In an unsealed micro servo with greased gears and journals this section, 8.6 x 15.2 mm with its front 3.8 mm ahead of the output axis, joins a bottom case at height 0 and a cover at 6.5, each with a room 7.2 mm wide, and holds motor, sensor and gear centres. From below come a 6.0 mm potentiometer on the output axis, top at 5.1, with a 2.3 mm tab reaching 3.5 mm back, and a 7.0 mm motor 7.2 mm back, face at 5.7, with a 1.98 mm nose; from above come a 2.0 mm bush with a 2.5 x 0.3 mm flange, top at 6.3, taking 100 N of thrust under a 2.4 mm collar, and a 0.8 mm pin 3.78 mm back, loaded sideways with 14 N, on which a 5.88 mm wheel runs from 6.85 to 7.3. A 6.2 mm wheel turns above 7.55 on the output axis, four M1 screws pass at 3.35 mm either side, 2.85 ahead, and 3.2 either side, 10.3 back, and 1,500 are made yearly.

Most of what must line up sits in this piece, so I mill it from 6061-T6, with the spigot and the three gear centres cut in one set-up and the fits reamed.

A deck, 1.0 mm thick under the lower wheel, closes the motor's seat. The seat is 7.1 mm wide, leaving 0.75 mm side walls, and a 2.0 mm hole centres the motor's nose. The potentiometer gets a 6.1 mm seat with a slot for its tab.

On top, a 0.9 mm spigot enters the cover with 0.02 mm of play. It ends below the 6.2 mm wheel, and the lower wheel turns in a 3.1 mm radius pocket sunk into it, on a pad 0.15 mm high that keeps the teeth off the deck. The pin is pressed 0.85 mm deep into a 0.79 mm hole, down to a shoulder. The bush flange rests on its own shoulder, so the thrust goes into solid deck. Two lips, 0.6 mm deep, locate the bottom case.

CAD program (FreeCAD, mm):

```python
"""Middle case. The output axis is at x = y = 0 and the underside at z = 0; heights named _Z count from the underside of the bottom case, 7.0 mm lower."""

import math
import FreeCAD as App
import Part
from FreeCAD import Vector

CASE_L = 15.2
CASE_W = 8.6
SIDE, FRONT = CASE_W / 2, -3.8
BACK = FRONT + CASE_L
CORNER_R, EDGE_BREAK = 0.3, 0.1
BOTTOM_H, MIDDLE_H = 7.0, 6.5
COVER_Z = BOTTOM_H + MIDDLE_H
ROOM_WALL, FRONT_WALL, ROOM_R = 0.7, 0.55, 1.75  # the rooms in cover and bottom case
ROOM_CUT_FRONT, ROOM_CUT_BACK = 2.1, 2.85  # their corners leave metal for the screws
ROOM_X, ROOM_FRONT = SIDE - ROOM_WALL, FRONT + FRONT_WALL
SPIGOT_H, LIP_H, SPIGOT_PLAY, LEAD_IN = 0.9, 0.6, 0.02, 0.15
SCREW_CLEAR = 1.1
FRONT_SCREWS = [(way * 3.35, -2.85) for way in (-1, 1)]
BACK_SCREWS = [(way * 3.2, 10.3) for way in (-1, 1)]
MOTOR_CENTRES, PIN_Y = 3.42, 3.78
MOTOR_Y = PIN_Y + MOTOR_CENTRES
END_PLAY = 0.1
DECK_Z, DECK_T, PAD_D, PAD_H, WHEEL_POCKET_R = 13.7, 1.0, 1.8, 0.15, 3.1  # the first wheel turns in a pocket of the spigot
SPIGOT_Z, UNDER_DECK_Z = COVER_Z + SPIGOT_H, DECK_Z - DECK_T
PIN_SEAT_L = 0.85
PIN_VENT = 0.5
PIN_SEAT = 0.79
BORE_BREAK = 0.05
THRUST_Z = 13.3
DECK_BUSH_SEAT = 2.0
DECK_BUSH_FLANGE_T = 0.3
DECK_BUSH_L = 1.1
COLLAR_ROOM_D = 2.6
POT_TOP_Z = THRUST_Z - DECK_BUSH_L - END_PLAY
MOTOR_PILOT = 2.0
POT_SEAT, MOTOR_SEAT, TAB_SLOT_W, BAY_R, BAY_H, LIP_REACH, LIP_BACK = 6.1, 7.1, 2.5, 3.1, 3.2, 0.25, 5.0


def rounded_outline(points, radius, inset=0.0):
    """A convex polygon with rounded corners, moved inward by the inset."""
    points = [Vector(x, y, 0) for x, y in points]
    arcs = []
    for i, corner in enumerate(points):
        back = (points[i - 1] - corner).normalize()
        ahead = (points[(i + 1) % len(points)] - corner).normalize()
        inward = (back + ahead).normalize()
        half_angle = back.getAngle(ahead) / 2
        centre = corner + inward * (radius / math.sin(half_angle))
        reach = radius / math.tan(half_angle)
        scale = (radius - inset) / radius
        start = centre + (corner + back * reach - centre) * scale
        end = centre + (corner + ahead * reach - centre) * scale
        arcs.append((start, centre - inward * (radius - inset), end))
    edges = []
    for i, (start, middle, end) in enumerate(arcs):
        edges.append(Part.Arc(start, middle, end).toShape())
        edges.append(Part.LineSegment(end, arcs[(i + 1) % len(arcs)][0]).toShape())
    return Part.Face(Part.Wire(edges))


def case_outline():
    return rounded_outline([(-SIDE, FRONT), (SIDE, FRONT), (SIDE, BACK), (-SIDE, BACK)], CORNER_R)


def room_outline(inset=0.0):
    """The eight-sided room in the cover; the spigot follows it at an inset."""
    back = BACK - ROOM_WALL
    half = [(ROOM_X - ROOM_CUT_FRONT, ROOM_FRONT), (ROOM_X, ROOM_FRONT + ROOM_CUT_FRONT), (ROOM_X, back - ROOM_CUT_BACK), (ROOM_X - ROOM_CUT_BACK, back)]
    return rounded_outline(half + [(-a, b) for a, b in reversed(half)], ROOM_R, inset)


def slot_outline(radius, to_y):
    """A round-ended slot from the output axis backward."""
    right, left = Vector(radius, 0, 0), Vector(-radius, 0, 0)
    back_right, back_left = Vector(radius, to_y, 0), Vector(-radius, to_y, 0)
    return Part.Face(Part.Wire([
        Part.LineSegment(right, back_right).toShape(),
        Part.Arc(back_right, Vector(0, to_y + radius, 0), back_left).toShape(),
        Part.LineSegment(back_left, left).toShape(),
        Part.Arc(left, Vector(0, -radius, 0), right).toShape(),
    ]))


def rim(part, z):
    """The edges that lie at this height."""
    return [edge for edge in part.Edges if abs(edge.CenterOfMass.z - z) < 1e-4]


def make_lips():
    """Two lips that enter the bottom case along its sides and reach a little into its cut corners."""
    # Up to the back of the lips, the room in the bottom case has the outline of the one in the cover
    front = ROOM_FRONT + ROOM_CUT_FRONT - LIP_REACH
    lips = room_outline(SPIGOT_PLAY).extrude(Vector(0, 0, LIP_H)).translated(Vector(0, 0, -LIP_H))
    lips = lips.common(Part.makeBox(CASE_W, LIP_BACK - front, LIP_H, Vector(-SIDE, front, -LIP_H)))
    return lips.cut(Part.makeBox(2 * BAY_R, CASE_L, LIP_H, Vector(-BAY_R, FRONT, -LIP_H)))


top, deck, pad, under_deck, pot_top = (z - BOTTOM_H for z in (SPIGOT_Z, DECK_Z, DECK_Z + PAD_H, UNDER_DECK_Z, POT_TOP_Z))


def through_hole(diameter, x, y):
    return Part.makeCylinder(diameter / 2, top + LIP_H, Vector(x, y, -LIP_H))


middle = case_outline().extrude(Vector(0, 0, MIDDLE_H))
middle = middle.makeChamfer(EDGE_BREAK, rim(middle, 0) + rim(middle, MIDDLE_H))

# The cover's spigot, with the first wheel's pocket and the pad that carries that gear
spigot = room_outline(SPIGOT_PLAY).extrude(Vector(0, 0, SPIGOT_H)).translated(Vector(0, 0, MIDDLE_H))
spigot = spigot.makeChamfer(LEAD_IN, rim(spigot, top))
middle = middle.fuse(spigot).removeSplitter()
middle = middle.cut(Part.makeCylinder(WHEEL_POCKET_R, SPIGOT_H, Vector(0, PIN_Y, deck)))
middle = middle.fuse(Part.makeCylinder(PAD_D / 2, PAD_H, Vector(0, PIN_Y, deck)))
middle = middle.fuse(make_lips()).removeSplitter()

cuts = [
    # Seats of potentiometer and motor, the slot for the potentiometer's tab, and the bay that joins the seats up to height 3.2
    Part.makeCylinder(POT_SEAT / 2, pot_top),
    Part.makeCylinder(MOTOR_SEAT / 2, under_deck, Vector(0, MOTOR_Y, 0)),
    through_hole(MOTOR_PILOT, 0, MOTOR_Y),
    slot_outline(TAB_SLOT_W / 2, MOTOR_Y).extrude(Vector(0, 0, pot_top)),
    slot_outline(BAY_R, PIN_Y).extrude(Vector(0, 0, BAY_H)),
    # Seats of deck bush and gear pin, each with a shoulder
    through_hole(DECK_BUSH_SEAT, 0, 0),
    Part.makeCylinder(COLLAR_ROOM_D / 2, SPIGOT_Z - THRUST_Z + DECK_BUSH_FLANGE_T, Vector(0, 0, THRUST_Z - DECK_BUSH_FLANGE_T - BOTTOM_H)),
    through_hole(PIN_VENT, 0, PIN_Y),
    Part.makeCylinder(PIN_SEAT / 2, PIN_SEAT_L, Vector(0, PIN_Y, pad - PIN_SEAT_L)),
    Part.makeCone(PIN_SEAT / 2, PIN_SEAT / 2 + BORE_BREAK, BORE_BREAK, Vector(0, PIN_Y, pad - BORE_BREAK)),
]
cuts += [through_hole(SCREW_CLEAR, x, y) for x, y in FRONT_SCREWS + BACK_SCREWS]
for tool in cuts:
    middle = middle.cut(tool)

result = middle.removeSplitter()
Part.show(result)
```
